Background: a hollow steel post, 80 mm square outside and 70 mm inside, its outer corners rounded to 10 mm, ends a cradle's tilt through a rubber buffer. This piece joins the two.

Requirements:
- Close the top of the post. After assembly nobody can reach inside it.
- Hold the buffer on the post's centre line. The buffer is 50 mm across and has an M10 stud, 25 mm long.
- The buffer must be replaceable from above.
- Carry 13 kN downward from the buffer.
- One a year, in a dry hall.

Since no nut can be held inside the post, the thread has to be in the cap itself. I make the cap 25 mm thick, so it takes the whole stud, and the buffer screws in and out from above.

That thickness is more than the load needs. As a strip across the 70 mm opening, 13 kN at its middle gives 228 N m. Beside the 10 mm hole that is about 31 MPa.

The outline is 80 x 80 mm, flush with the post's flat sides, so its edges rest on all four walls and can be welded there. At each corner the cap stands about 4 mm past the post's rounding, which does no harm once the sharp edges are filed off. S235 suits the weld. A slice of 80 mm square bar already has its four sides, which leaves two saw cuts and one M10 thread in the centre.

The part in build123d (millimetres):

```python
"""Rest cap."""

from collections import namedtuple
from itertools import groupby
from build123d import *

BRACE = 80
REST_CAP_T = 25
ABOVE = (Align.CENTER, Align.CENTER, Align.MIN)


def turned(profile):
    """A half section (r, z) revolved about Z."""
    with BuildPart() as part:
        with BuildSketch(Plane.XZ):
            Polygon(*profile, align=None)
        revolve(axis=Axis.Z)
    return part.part


Bore = namedtuple("Bore", "at along d depth kind")
UP = (0, 0, 1)


def bores(points, z, along, d, depth, kind="drill"):
    """Holes along Z; kind is drill, well (wider, over another hole), tap or fine (d is the thread), ream or sink (d is the countersunk screw)."""
    return [Bore((x, y, z), along, d, depth, kind) for x, y in points]


def drill(holes):
    """Cuts the holes from the part that is being built."""
    for (d, depth, kind), same in groupby(holes, key=lambda hole: hole[2:]):
        r, head = (CLEAR[d] / 2, 1.12 * d + 0.1) if kind == "sink" else (d / 2, d / 2)
        cutter = turned([(0, 0), (head, 0), *([(r, head - r)] if kind == "sink" else []), (r, depth), (0, depth)])
        with Locations(*[Plane(hole.at, z_dir=hole.along) for hole in same]):
            add(cutter, mode=Mode.SUBTRACT)


CLEAR = {3: 3.4, 4: 4.5, 5: 5.5, 6: 6.6, 6.35: 7.1, 8: 9, 10: 11, 12: 13.5, 16: 17.5}
REST_CAP_HOLES = bores([(0, 0)], 0, UP, 10, REST_CAP_T, "tap")

with BuildPart() as cap:
    Box(BRACE, BRACE, REST_CAP_T, align=ABOVE)
    drill(REST_CAP_HOLES)

result = cap.part
```
